Six a year are needed of this lever, which turns a joint drive's rotation into the push and pull of a rod. The rods tilt a humanoid's ankles and waist.
- Drive hub: 42 mm across, with a 20 mm pilot, eight M4 threads on a 33 mm circle, and a 3 mm dowel on the same circle, in line with the lever.
- Rod: its ball joint is clamped by an M5 screw, 50 mm from the drive's axis. The screw reaches 10 mm past the joint, whose ball centre lies 10 mm from the lever's face. At the ends of its travel the rod comes as near as 25 degrees to the lever's line, and no nearer.
- Rod and joint must pass clear of the hub's screw heads.
- Peak torque 54 N m, in either direction, many times a minute.
- Indoors, lightly greased surroundings.

At 50 mm the peak torque is a rod force of 54 / 0.05 = 1.08 kN, reversing, while the rod is square to the lever. At 25 degrees from the lever's line it grows to 1.08 / sin 25° = 2.56 kN, of which 2.32 kN runs along the lever. The lever is of 42CrMo4 steel, quenched and tempered to 1000 MPa and blackened against rust. 7075 plate is too weak for this, as the sums below show.

The arm is 8 mm thick. It tapers from a 44 mm round end over the hub to a 16 mm one at the rod. The rod's screw needs 10 mm of thread, more than the arm has, so a boss makes it 14 mm thick there. It fills the last 16 mm of the arm, over the arm's whole width. The boss also lifts the rod farther from the M4 heads.

The ball then sits 20 mm from the arm's mid-plane, and the force across the lever twists the arm with 1.08 kN x 20 mm = 22 N m. Beside the boss the arm is about 21 mm wide, and the shear stress comes to some 60 MPa. The force along the lever bends the arm there with 2.32 kN x 20 mm = 46 N m, which on 21 x 8² / 6 = 224 mm³ is some 210 MPa. Bending and twist together count as some 230 MPa. 7075 bears some 160 MPa of lasting reversal and would crack, where this steel bears some 350 MPa. In steel the lever weighs 134 g, in 7075 it would weigh 48 g.

The boss's foot lies 16 mm from the ball and bears 2.56 kN x 16 mm = 41 N m. A round boss of 12 mm would have only 164 mm³ round the thread and see some 250 MPa, which a sharp corner raises by half or more, past what even the steel bears. A round one of 16 mm would have 398 mm³ and see some 100 MPa, and this boss is wider still. A 3 mm fillet runs straight across the arm at its foot, on the side toward the hub.

The M5 screw is too weak, and this miss is still open. Even a class 12.9 one, tightened to 12 kN, grips the joint with only 0.15 x 12 = 1.8 kN, so at 2.56 kN the joint slips on the boss. At the ends of the rod's travel it holds only 1.8 kN x 50 mm x sin 25° = 38 N m of the 54. I have asked the rod's designer for a joint with an M8 screw of that class, which at 28 kN grips with 4.2 kN, and with its ball centre no more than 13 mm from the lever's face. Until that joint is agreed the thread stays M5, and it can be opened to M8 afterwards. The boss then bears 2.56 kN x 19 mm = 49 N m on at least 377 mm³, at most some 130 MPa. The arm bears 2.32 kN x 23 mm = 53 N m, which with the twist counts as some 270 MPa. The steel bears both.

A 20 mm bore centres the lever, eight M4 screws clamp it, and the dowel fixes its angle.

CAD program (CadQuery, mm):

```python
"""Crank, of 42CrMo4 steel. z = 0 is its face on the drive's hub, and the boss points to -z."""

import math
import cadquery as cq

CLEARANCE = {3: 3.4, 4: 4.5, 5: 5.5, 6: 6.6}
LEAD_IN = 0.4
HUB_DOWEL = (3, 8)
DOWEL_LOOSE = 0.03

HUB_SCREWS = 8
HUB_PILOT = 20
HUB_PCD = 33
HUB_M = 4

CRANK_RADIUS = 50
CRANK_T = 8
CRANK_BOSS = 14
BOSS_START = CRANK_RADIUS - 8  # from here to its round end, the arm is as thick as the boss
BOSS_FILLET = 3  # at the boss's foot, toward the hub
ROD_SCREW = 5  # the boss has room to open its thread to M8, for a stronger joint

HUB_END_R = 22
ROD_END_R = 8

# the arm's flanks are tangent to both round ends
c = (HUB_END_R - ROD_END_R) / CRANK_RADIUS
s = math.sqrt(1 - c**2)

crank = (
    cq.Workplane("XY", origin=(0, 0, -CRANK_BOSS))
    .moveTo(HUB_END_R * c, -HUB_END_R * s)
    .lineTo(CRANK_RADIUS + ROD_END_R * c, -ROD_END_R * s)
    .threePointArc((CRANK_RADIUS + ROD_END_R, 0), (CRANK_RADIUS + ROD_END_R * c, ROD_END_R * s))
    .lineTo(HUB_END_R * c, HUB_END_R * s)
    .threePointArc((-HUB_END_R, 0), (HUB_END_R * c, -HUB_END_R * s))
    .close()
    .extrude(CRANK_BOSS)
)

# x and z of what is milled away
fillet_x = BOSS_START - BOSS_FILLET
fillet_z = -CRANK_T - BOSS_FILLET
beside_boss = (
    cq.Workplane("XZ")
    .moveTo(-CRANK_RADIUS, -CRANK_BOSS - 1)
    .lineTo(BOSS_START, -CRANK_BOSS - 1)
    .lineTo(BOSS_START, fillet_z)
    .threePointArc(
        (fillet_x + BOSS_FILLET * math.sqrt(0.5), fillet_z + BOSS_FILLET * math.sqrt(0.5)),
        (fillet_x, -CRANK_T),
    )
    .lineTo(-CRANK_RADIUS, -CRANK_T)
    .close()
    .extrude(CRANK_RADIUS, both=True)
)
crank = crank.cut(beside_boss)

# pilot bore, screw holes and dowel hole on the hub, and the rod's thread
crank = (
    crank.faces(">Z")
    .workplane(origin=(0, 0, 0))
    .cskHole(HUB_PILOT, HUB_PILOT + 2 * LEAD_IN, 90)
    .polarArray(HUB_PCD / 2, 180 / HUB_SCREWS, 360, HUB_SCREWS)
    .hole(CLEARANCE[HUB_M])
    .pushPoints([(HUB_PCD / 2, 0)])
    .hole(HUB_DOWEL[0] + DOWEL_LOOSE)
    .pushPoints([(CRANK_RADIUS, 0)])
    .hole(ROD_SCREW)
)

result = crank
```
